A desktop teaching arm turns by hand on a flat wooden base. This part lies between the base and the turning disc, so that the disc slides freely.

- The turning face above is a wooden ring, 88 mm outside and 6.2 mm inside. It swings through 70° at about 50°/s.
- Datum: the turning axis. An M3 screw stands there, and a fixed sleeve of 6 mm outside diameter is clamped down onto this part.
- A screwdriver or hex key must pass from below through five 7 mm holes in the base, at (37, 0), (1.8, 18.2), (4.3, -13.2), (-30.1, -15.9) and (-32.6, 15.5) mm.
- Load: about 2 N of weight and a tipping moment of 0.25 N m.
- Indoors, dry, no lubricant.
- 3,000 a year.

Wood rubbing on wood would drag and shed fibres, and grease would soak in. I use acetal, which slides dry. The base carries it all over, so it needs no stiffness, and 0.5 mm sheet is enough.

The disc is 88 mm across, the full width of the ring above. The tipping moment presses on the rim, and there the lever is longest.

The centre hole is only 3.2 mm, so the 6 mm sleeve stands on the acetal around it and clamps it to the base. The washer stays still and its five 7 mm holes stay in line with those in the base. All of it is a flat outline with round holes, which a laser cuts in one pass without a tool.

The model, in build123d:

```python
"""Slide washer."""

from math import cos, radians, sin
from build123d import *

T = 3
PLAY = 0.25  # between the arm's plates above; here it only helps to place four of the driver holes
PIVOT_D = 3.2
THRUST_D = 88
SLIDE_T = 0.5  # acetal washer on the base, on which the thrust washer runs
DRIVER_HOLE_D = 7
CRANK_R, CRANK_ANGLE = 37, -4.5
STICK_IN = 18.5
BOOM_IN = STICK_IN + 2 * (T + PLAY)
TOWER_IN = BOOM_IN + 2 * (T + PLAY)
TOWER_OFFSET = 14
CHEEK_BOLTS = (-18, 13.5)
SLEW = 4.5


def polar(radius, angle):
    return radius * cos(radians(angle)), radius * sin(radians(angle))


CHEEKS = [Pos(side * (TOWER_IN + T) / 2 - TOWER_OFFSET, 0) * Rot(0, 0, -90) for side in (-1, 1)]
CHEEK_SCREWS = [cheek * Pos(x, 0) for cheek in CHEEKS for x in CHEEK_BOLTS]
CRANK_AT = polar(CRANK_R, CRANK_ANGLE)
DRIVER_HOLES = [Rot(0, 0, SLEW) * place for place in (*CHEEK_SCREWS, Pos(*CRANK_AT))]

with BuildPart() as washer:
    with BuildSketch():
        Circle(THRUST_D / 2)
        Circle(PIVOT_D / 2, mode=Mode.SUBTRACT)
        with Locations(*DRIVER_HOLES):
            Circle(DRIVER_HOLE_D / 2, mode=Mode.SUBTRACT)
    extrude(amount=SLIDE_T)

result = washer.part
```
